This is the backbone and fixed handle of a caulking gun, 100,000 a year, for wet sites; its sizes run back from its front face and up or down from the axis of an 8 mm rod. Ahead of that face a cartridge holder with a 22.5 mm hole turns in a 4 mm stack, held by a hollow M16 x 1.5 screw that pulls with 1,500 N; behind it come a 10.55 mm pressed-in guide sleeve (37.1 to 53.5 back), an 11.6 mm spring seated at 53.5, and a 6 mm trigger pivot (36.5 back, 27 down, 1,620 N) between cheeks 14 apart. A plate 22 wide, reaching 12.5 up and 19.5 down, works from 20.6 to 37.1 back, its 6 mm drive pin stopping at 40.1 back, 17.1 down; a lever with a 10 mm fork rocks at 64.5 back, 17 up, under 1,500 N, and stops at 62.4 back, 16.5 down; a soft grip is moulded over the handle to 166 down.

So many interfaces on one piece call for a casting: A380 aluminium, pressure die cast and powder coated. It parts on the middle plane, with a 5 mm web, ribs on both sides and 2 degrees of draft. The screw's hole and the sleeve's 10.5 mm hole are drilled in line afterwards, so the rod's two guides agree.

The spigot is 22 mm across and 4 mm long, to pilot the holder. A window through the web lets the plate work, and its back edge stops the drive pin. The pivot hub is 13.2 mm wide, 0.4 mm clear of each cheek; its bearing pressure is 1,620 / (6 x 13.2) = 20 MPa.

The lever's lug carries up to 1,500 N whenever the trigger is at rest. It is 16 mm wide, with a face crowned to 10 mm radius for the lever to rock on and 2.5 mm roots, which fit the 10 mm fork: 5 + 2 x 2.5. Two 4 mm holes in the handle key the grip.

The model, in CadQuery:

```python
"""Frame."""

import math
import cadquery as cq

ROD_D = 8
CUP_SHEET = 1.5
CUP_X = -2.5
FLANGE_D = 42
SPIGOT_D, SPIGOT_TAPER, SPIGOT_L = 22, 0.2, CUP_SHEET - CUP_X
SCREW_D = 16
THROAT, THROAT_R, WEB_R = (43.5, -43), 8, 2
WEB_OUTLINE = [(1, 21.5), (24.5, 39), (41, 39), (63.5, 20), (66.5, 19.5), (69, 15.5), (67, 11), (55.5, 11), (55.5, -42), (71, -57),
               (61.5, -64.5), (74, -142), (72.5, -157), (68, -161), (64.5, -158), (64.5, -150), THROAT, (35, -39.5), (1, -21)]
SPINE, SPINE_R, SPINE_T = [(54.25, 16.5), (54.25, -40), (68, -54.5)], 14, 3.5
PALM = [(63, -50.5), (73.5, -57), (60.5, -64), (73.5, -142), (72.5, -158), (67.5, -159)]  # the rib that shapes the grip
PALM_RADII, PALM_T, PALM_W, PALM_CREST = [4.5, 7, 40, 4.5], 6, 17, 2.5
GRIP_KEYS, KEY_D = [(53.5, -70), (58, -95)], 4  # holes that key the grip
TOP_RIB_X, TOP_RIB_Z, TOP_RIB_T = (2, 56.5), 17.5, 3.2
WEB, SPINE_W, TOP_RIB_W, LUG_W, TAB_W, DRAFT, RIB_R = 5, 15, 17, 16, 13, 2, 0.8
FLANGE_T, NOSE_D, BOSS_D, BOSS_X1 = 4, 24, 17, 56.5
GUSSET_L, GUSSET_T = 5, 3.5
WINDOW_X0, WINDOW_X1, WINDOW_Z0, WINDOW_Z1 = 18, 42, -20.5, 14
SEAT_D = 12.4
SEAT_X = 53.5
SLOT_AT, SLOT_L, SLOT_W = (33.5, 28.5), 15.5, 9
EYE_AT, PIT_AT, EYE_D, PIT_D = (20, 26), (47.5, 25.5), 4, 4.5
MARKS, MARK_D = [(12, 24), (11, -18)], 4  # ejector marks
FULCRUM_X, FULCRUM_Z = 64.5, 17  # where the release lever rocks on the lug
LUG_X = FULCRUM_X - 0.2  # on the parting plane, ahead of the fulcrum by the draft
LUG, LUG_R = [(LUG_X, 21.5), (73, 14), (66, 9)], 1.5
LUG_CROWN_R, LUG_ROOT_R = 10, 2.5  # the lug holds the whole thrust between strokes: a crowned face and wide roots
TAB_Z, TAB_T = -16.5, 3
PIVOT_X, PIVOT_Z = 36.5, -27
HUB_D, HUB_W, PIVOT_HOLE_D = 12.5, 13.2, 6.2
POST, POST_W = [(37, -24, 1), (47, -24, 5), (47, -4, 1), (37, -4, 1)], 11  # a rib from the hub up the window's back
TRIGGER_TILT = 20
PIN_ARM = 10.5
RIVET_D = 6
PIN_X = PIVOT_X + PIN_ARM * math.sin(math.radians(TRIGGER_TILT))
SLEEVE_BORE = 10.5


def cocked(hole, land):
    """The angle at which both edges of a land meet the rod."""
    return math.acos(ROD_D / math.hypot(hole, land)) - math.atan(land / hole)


LEVER_T = 3.5
LEVER_HOLE_D = 8.3
LEVER_LAND = 2.5
RELEASE = 3.5
TILT = cocked(LEVER_HOLE_D, LEVER_LAND)
TAB_X = FULCRUM_X - LEVER_T + (FULCRUM_Z - TAB_Z - 0.5) * math.tan(TILT - math.radians(RELEASE))


def rounded_polygon(corners):
    """A face through corners (x, y, radius)."""
    points = [c[:2] for c in corners]
    shape = cq.Sketch().polygon([*points, points[0]])
    for x, y, radius in corners:
        if radius:
            shape = shape.reset().vertices(cq.selectors.NearestToPointSelector((x, y, 0))).fillet(radius)
    return shape.reset()


def rounded_rectangle(center, length, height, radius):
    """A rectangle with rounded corners."""
    return cq.Sketch().push([center]).rect(length, height).reset().vertices().fillet(radius).reset()


def drafted(sketch, width, draft=DRAFT):
    """The near half of a feature that stands on the parting plane."""
    return cq.Workplane("XY").placeSketch(sketch).extrude(width / 2, taper=draft).rotate((0, 0, 0), (1, 0, 0), 90)


def drafted_outline(sketch, width, draft=DRAFT):
    """The near half of a feature whose outline has inner corners."""
    height = width / 2
    foot = sketch.reset().faces().val().outerWire()
    top = foot.offset2D(-height * math.tan(math.radians(draft)), "intersection")[0].translate(cq.Vector(0, 0, height))
    return cq.Workplane(obj=cq.Solid.makeLoft([foot, top], True)).rotate((0, 0, 0), (1, 0, 0), 90)


def rib(half, web, crest=RIB_R, root=RIB_R):
    """A drafted rib with a rounded crest, filleted where it stands on the web."""
    bare = half.faces("<Y").edges().fillet(crest)
    foot = cq.selectors.BoxSelector((-190, -WEB / 2 - 0.01, -190), (190, -WEB / 2 + 0.01, 190))
    rooted = (
        cq.Workplane("XZ").rect(400, 400).extrude(WEB / 2)
        .union(bare)
        .edges(foot).fillet(root)
        .intersect(web)
    )
    return bare.add(rooted)


def band(points, radii, thickness):
    """A strip with round ends along a line with rounded corners."""
    line = cq.Workplane("XY").moveTo(*points[0])
    for before, corner, after, radius in zip(points, points[1:], points[2:], radii):
        corner = cq.Vector(*corner)
        back = (cq.Vector(*before) - corner).normalized()
        ahead = (cq.Vector(*after) - corner).normalized()
        reach = radius / math.tan(back.getAngle(ahead) / 2)
        start, end = corner + back * reach, corner + ahead * reach
        line = line.lineTo(start.x, start.y).tangentArcPoint((end.x, end.y), relative=False)
    outline = line.lineTo(*points[-1]).offset2D(thickness / 2)
    return cq.Sketch().face(outline.val())


def frame_casting():
    web = drafted_outline(
        rounded_polygon([(*c, THROAT_R if c == THROAT else WEB_R) for c in WEB_OUTLINE[::-1]]), FLANGE_D)
    top_rib = rounded_rectangle((sum(TOP_RIB_X) / 2, TOP_RIB_Z), TOP_RIB_X[1] - TOP_RIB_X[0], TOP_RIB_T, 1.4)
    # stops the release lever once it has let go of the rod
    tab = rounded_rectangle(((TAB_X + SPINE[0][0]) / 2, TAB_Z), TAB_X - SPINE[0][0], TAB_T, 1)
    gusset = rounded_rectangle((FLANGE_T + 1, 0), GUSSET_L, GUSSET_T, 1.2)
    hub = cq.Sketch().push([(PIVOT_X, PIVOT_Z)]).circle(HUB_D / 2).reset()
    lug = rounded_polygon([(LUG_X, FULCRUM_Z, LUG_CROWN_R), *[(*c, LUG_R) for c in LUG[::-1]]])
    stop_x = PIN_X + RIVET_D / 2  # the drive pin rests here when the trigger is open
    window = rounded_polygon([(WINDOW_X0, WINDOW_Z0, 4), (stop_x, WINDOW_Z0, 3.5), (stop_x, -12, 2), (WINDOW_X1, -10, 2),
                              (WINDOW_X1, WINDOW_Z1, 4), (WINDOW_X0, WINDOW_Z1, 2.5)])
    openings = (
        cq.Sketch()
        .push([SLOT_AT]).slot(SLOT_L - SLOT_W, SLOT_W).reset()
        .push([EYE_AT]).circle(EYE_D / 2).reset()
        .push(GRIP_KEYS).circle(KEY_D / 2).reset()
    )

    nose = rounded_polygon([(-SPIGOT_L, 0, 0), (-SPIGOT_L, -SPIGOT_D / 2, 0.5), (0, -SPIGOT_D / 2 - SPIGOT_TAPER, 0.5),
                            (0, -FLANGE_D / 2, 0), (FLANGE_T, -FLANGE_D / 2, 1.5), (FLANGE_T + 1.5, -NOSE_D / 2, 1.5),
                            (WINDOW_X0 + 1, -NOSE_D / 2, 0), (WINDOW_X0 + 1, 0, 0)])
    boss = rounded_polygon([(WINDOW_X1 - 1, 0, 0), (WINDOW_X1 - 1, -BOSS_D / 2, 0), (BOSS_X1, -BOSS_D / 2, 1),
                            (BOSS_X1, 0, 0)])
    near_side = cq.Workplane("XZ").rect(400, 400).extrude(100)
    frame = (
        cq.Workplane("XY").placeSketch(nose).revolve(360, (0, 0, 0), (1, 0, 0))
        .union(cq.Workplane("XY").placeSketch(boss).revolve(360, (0, 0, 0), (1, 0, 0)))
        .intersect(near_side)
    )

    frame = frame.union(rib(drafted_outline(band(SPINE, [SPINE_R], SPINE_T), SPINE_W), web))
    frame = frame.union(rib(drafted_outline(band(PALM, PALM_RADII, PALM_T), PALM_W), web, PALM_CREST))
    for sketch, width in ((top_rib, TOP_RIB_W), (hub, HUB_W), (rounded_polygon(POST), POST_W)):
        frame = frame.union(rib(drafted(sketch, width), web))
    frame = frame.union(rib(drafted(lug, LUG_W), web, root=LUG_ROOT_R))
    for sketch, width in ((tab, TAB_W), (gusset, FLANGE_D - 2)):
        frame = frame.union(drafted(sketch, width))
    frame = frame.cut(drafted_outline(window, NOSE_D + 1, -3))
    frame = frame.cut(drafted(openings, NOSE_D + 1, -3))

    for (x, z), diameter, flare, height in ((PIT_AT, PIT_D, 0.4, 2.4), *[(at, MARK_D, 0.2, 0.6) for at in MARKS]):
        frame = frame.cut(cq.Workplane(obj=cq.Solid.makeCone(
            diameter / 2 - flare, diameter / 2 + flare, height,
            cq.Vector(x, -WEB / 2 + height / 2, z), cq.Vector(0, -1, 0))))

    frame = frame.mirror("XZ", union=True)
    seat = cq.Solid.makeCone(SEAT_D / 2, SEAT_D / 2 + 0.3, BOSS_X1 - SEAT_X, cq.Vector(SEAT_X, 0, 0), cq.Vector(1, 0, 0))
    return frame.cut(cq.Workplane(obj=seat))


def make_frame():
    screw = (
        cq.Workplane("YZ", origin=(-SPIGOT_L, 0, 0))
        .circle(SCREW_D / 2)  # M16 x 1.5
        .extrude(SPIGOT_L + WINDOW_X0 + 2)
    )
    sleeve = cq.Workplane("YZ", origin=(WINDOW_X0, 0, 0)).circle(SLEEVE_BORE / 2).extrude(BOSS_X1 - WINDOW_X0)
    pivot = cq.Workplane("XZ").center(PIVOT_X, PIVOT_Z).circle(PIVOT_HOLE_D / 2).extrude(HUB_W / 2, both=True)
    return frame_casting().cut(screw).cut(sleeve).cut(pivot)


result = make_frame()
```
